Both aerials of a quadcopter sit in one holder at its tail, where they get hit in rough landings. It is held by two 6 mm posts, 39 mm apart, between plates 25 mm apart; the lower plate ends 7 mm behind the posts' axes and the upper one 16 mm. Two battery leads, 6.3 mm thick, run aft between the posts and climb through a slot 25 mm wide in the upper plate. The control aerial is a T dipole with a moulded middle, 6 mm thick and 54 mm long, which must lie crosswise behind and below the lower plate, clear of the metal. The video aerial screws to an SMA socket facing aft, with a 1/4-36 thread 13 mm long, a hexagon 8 mm across flats and 2 mm thick, and a nut tightened by socket wrench; the socket must not turn when crews change aerials. We build 1,000 a year.

Something that gives in a crash saves the aerials, so the holder is moulded in TPU as a block, hollow from below, with walls of about 2.5 mm. Between the posts it is open in front and, as far aft as the upper plate reaches, on top, which lets the battery leads through. Its two bores narrow from 6.2 to 5.8 mm and grip the posts. Collars round them just reach the upper plate, so the holder is trapped without screws; the plates don't squeeze it, and the bores' grip keeps it from rattling.

Behind the lower plate the block drops 11 mm. There the dipole snaps up through a 5.2 mm throat into 5.8 mm seats in both side walls, which hold it tight.

The socket passes through a boss 18 mm across. Two ribs, 8.2 mm apart, stop its hexagon from turning. The nut lies in a well 13 mm wide and 5 mm deep, with room for the wrench, and squeezes 6 mm of TPU. One slide forms the boss; the soft clips strip off the core.

CAD program (CadQuery, mm):

```python
"""Tail holder. A rounded block, hollow from below, slid over the tail posts; it carries both aerials. x runs aft and y to the right from the aircraft's middle, so the posts stand at x = 154; z = 0 on top of the lower plate."""

import math
import cadquery as cq

POST_D = 6
POST_H = 25
TAIL_POST = (154, 19.5)
DRAFT = 1
BORE_DRAFT = 0.5
HOLDER_FRONT, HOLDER_ROOF, HOLDER_END, HOLDER_TOP, HOLDER_DROP = 147, 170, 187, 24, 11  # from HOLDER_ROOF aft it has a roof, and reaches down to the aerial
HOLDER_WALL, HOLDER_EDGE, HOLDER_RAKE, HOLDER_COLLAR_D = 2.5, 2, 5, 9  # its front leans back for the mould's shut-off; collars reach the top plate
HOLDER_BORE = POST_D + 0.2  # at the mouth; the draft narrows it until the soft sleeve grips its post
HOLDER_OUTLINE = [(HOLDER_FRONT - 1, 25.3, 5), (158, 25.3, 6), (166, 15, 6), (HOLDER_END, 12.5, 3)]
HOLDER_ROOM = [(HOLDER_FRONT - 5, 14.3, 0), (157.3, 14.3, 4), (160, 18.8, 1), (164.6, 12.7, 6), (HOLDER_END - HOLDER_WALL, 10.3, 1)]  # cored out round the sleeves
SMA_BOSS_D, SMA_BOSS_END, SMA_BOSS_EDGE = 18, 195, 2
SMA_WELL_D, SMA_WELL_FLOOR = 13, 190  # the nut lies sunk in the boss, with room for a socket wrench
AERIAL_X = 175
AERIAL_Z = -6
AERIAL_MIDDLE = 54
AERIAL_SEAT, AERIAL_THROAT, AERIAL_MOUTH = 5.8, 5.2, 7  # it snaps from below into two soft clips, which grip it
SMA_KEY_GAP, SMA_KEY_W, SMA_HEXAGON = 8.2, 2, 2  # two ribs keep the socket's hexagon from turning
SMA_Z = 12.5
SMA_HOLE = 6.5
SMA_SEAT = HOLDER_END - HOLDER_WALL - 0.5


def outline(corners):
    """A sketch through corners (x, y, radius)."""
    sketch = cq.Sketch().polygon([c[:2] for c in corners + corners[:1]])
    for x, y, radius in corners:
        if radius:
            sketch.reset().vertices(cq.selectors.NearestToPointSelector((x, y, 0))).fillet(radius)
    return sketch.reset()


def both_sides(half):
    """A half outline on the +y side, completed by its mirror image."""
    return half + [(x, -y, r) for x, y, r in reversed(half)]


def pair(x, y):
    return [(x, -y), (x, y)]


def lean(height, angle=DRAFT):
    return height * math.tan(math.radians(angle))


def drafted(sketch, height, angle=DRAFT):
    """A sketch on z = 0, raised or sunk by height with sides that lean in."""
    return cq.Workplane("XY").placeSketch(sketch).extrude(height, taper=angle)


HOLDER_POSTS = pair(*TAIL_POST)


def holder_rake(behind=0):
    """All that lies ahead of the tail holder's leaning front."""
    points = [(HOLDER_FRONT + x + lean(z, HOLDER_RAKE), z) for x, z in ((-20, -1), (behind, -1), (behind, POST_H), (-20, POST_H))]
    return cq.Workplane("XZ").polyline(points).close().extrude(2 * HOLDER_OUTLINE[0][1], both=True)


def post_cones(radius, bottom, angle):
    """Cones round both posts, from bottom up to the posts' top."""
    height = POST_H - bottom
    cone = cq.Solid.makeCone(radius, radius - lean(height, angle), height, cq.Vector(0, 0, bottom))
    return cq.Workplane("XY").pushPoints(HOLDER_POSTS).eachpoint(lambda loc: cone.moved(loc))


plan, room_plan, ceiling = outline(both_sides(HOLDER_OUTLINE)), outline(both_sides(HOLDER_ROOM)), HOLDER_TOP - HOLDER_WALL
behind_deck, boss, well, throat = HOLDER_ROOF - 1, SMA_BOSS_D / 2, SMA_BOSS_END - SMA_WELL_FLOOR, AERIAL_THROAT / 2

# the part of the plan that lies behind the deck
(x1, y1, _), (x2, y2, _) = HOLDER_OUTLINE[-2:]
deck_y = y1 + (y2 - y1) * (behind_deck - x1) / (x2 - x1)
drop_plan = outline(both_sides([(behind_deck, deck_y, 0), HOLDER_OUTLINE[-1]]))

roof = cq.Workplane("XY", origin=(HOLDER_ROOF, 0, ceiling)).box(
    HOLDER_END - HOLDER_ROOF, 2 * HOLDER_OUTLINE[0][1], HOLDER_WALL, centered=(False, True, False)
)
room = drafted(room_plan, HOLDER_TOP).union(drafted(room_plan, -HOLDER_DROP, -DRAFT)).cut(roof)

sma_axis = cq.Workplane("XY", origin=(0, 0, SMA_Z))
socket_well = (
    sma_axis.polyline([(SMA_WELL_FLOOR, 0), (SMA_WELL_FLOOR, SMA_WELL_D / 2 - lean(well)), (SMA_BOSS_END, SMA_WELL_D / 2), (SMA_BOSS_END, 0)])
    .close()
    .revolve(360, (0, 0, 0), (1, 0, 0))
)
socket_boss = (
    sma_axis.polyline([(HOLDER_END - 1, 0), (HOLDER_END - 1, boss), (SMA_BOSS_END, boss - lean(SMA_BOSS_END - HOLDER_END + 1)), (SMA_BOSS_END, 0)])
    .close()
    .revolve(360, (0, 0, 0), (1, 0, 0))
    .faces(">X")
    .edges()
    .fillet(SMA_BOSS_EDGE)
    .cut(socket_well)
)

key_depth = SMA_Z - SMA_KEY_GAP / 2 - SMA_KEY_W - ceiling
key_plane = cq.Workplane("XY", origin=(SMA_SEAT, 0, ceiling))
keys = (
    key_plane.rect(2 * SMA_HEXAGON, SMA_KEY_GAP + 2 * SMA_KEY_W)
    .extrude(key_depth)
    .cut(key_plane.center(-SMA_HEXAGON / 2, 0).rect(SMA_HEXAGON, SMA_KEY_GAP).extrude(key_depth))
)
sma_hole = cq.Workplane("YZ", origin=(SMA_SEAT, 0, SMA_Z)).circle(SMA_HOLE / 2).extrude(SMA_BOSS_END - SMA_SEAT)

aerial_plane = cq.Workplane("XZ", origin=(AERIAL_X, 0, AERIAL_Z))
mouth = [(throat, 0), (throat, -throat), (AERIAL_MOUTH / 2, -HOLDER_DROP - AERIAL_Z)]
aerial_seat = aerial_plane.circle(AERIAL_SEAT / 2).extrude(AERIAL_MIDDLE / 2, both=True)
aerial_mouth = (
    aerial_plane.polyline([(-x, z) for x, z in mouth] + mouth[::-1])
    .close()
    .extrude(AERIAL_MIDDLE / 2, both=True)
)

holder = (
    drafted(plan, HOLDER_TOP)
    .faces(">Z")
    .edges()
    .fillet(HOLDER_EDGE)
    .union(drafted(drop_plan, -HOLDER_DROP))
    .union(post_cones(HOLDER_COLLAR_D / 2, ceiling, DRAFT))
    .cut(room)
    .cut(holder_rake())
    .cut(post_cones(HOLDER_BORE / 2, 0, BORE_DRAFT))
    .union(socket_boss)
    .union(keys)
    .cut(sma_hole)
    .cut(aerial_seat.union(aerial_mouth))
)

result = holder
```
